When fruit lies on one side only, the rotating tray of a firmness tester bends down. Two small fixed supports catch it; this is one of them.

- It sits in a reamed 4 mm hole, 11 mm deep, in a printed plastic block. The edge of the block is 4.4 mm from the hole's centre.
- The tray's underside, smooth acrylic, runs 4 mm above the block. Leave 0.2 mm between them when the tray is evenly loaded.
- Load: up to 20 N, with the tray sliding over it at about 92 mm/s.
- No grease, since juice and washing water reach it, and no scratches on the acrylic.
- It must stay in place without glue and be replaceable.
- Quantity: 200 a year, two in each machine.

Acrylic sliding dry at 92 mm/s asks for a soft, slippery partner. Acetal is both, doesn't mind water, and turns cleanly from bar.

The head is 3.8 mm high, which leaves the 0.2 mm gap under a tray 4 mm above the block. Its 8 mm diameter stays within the 4.4 mm that the block offers around the hole. A 1 mm chamfer on the rim lets the tray ride on without an edge digging in. The flat that remains is 6 mm across, 28 mm², so 20 N gives about 0.7 MPa.

The pin is 4.05 mm in a 4 mm hole and 4 mm long, with a 0.4 mm lead-in. The press holds it without glue, and the load only pushes it further home. Pin and head are turned in one holding, so the shoulder sits square. After parting off, the head is faced to height, because that length sets the gap.

The model, in CadQuery:

```python
"""Glide. Props the disc when it is loaded on one side. Its pin is pressed into the block."""

import cadquery as cq

lead_in, press_fit = 0.4, 0.05
foot_h = 3
floor_t = 3
wall_h = 66
deck_t = 3
wall_z = foot_h + floor_t
deck_z = wall_z + wall_h
top_z = deck_z + deck_t
tray_shaft_l = 20
flat_l = 15
block_h = 11
block_roof = 8
gearbox_z = top_z + block_h - block_roof
glide_d, glide_pin_d, glide_pin_l = 8, 4, 4
tray_float = 0.2
seat_h = 7
seat_z = gearbox_z + tray_shaft_l - flat_l
disc_z = seat_z + seat_h
glide_h = disc_z - tray_float - top_z - block_h


def section(*points):
    """Half a section through the z axis, from (radius, z) corners."""
    return cq.Workplane("XZ").polyline(points).close()


r, pin = glide_d / 2, (glide_pin_d + press_fit) / 2
result = section(
    (0, -glide_pin_l),
    (pin - lead_in, -glide_pin_l),
    (pin, lead_in - glide_pin_l),
    (pin, 0),
    (r, 0),
    (r, glide_h - 1),
    (r - 1, glide_h),
    (0, glide_h),
).revolve(360, (0, 0, 0), (0, 1, 0))
```
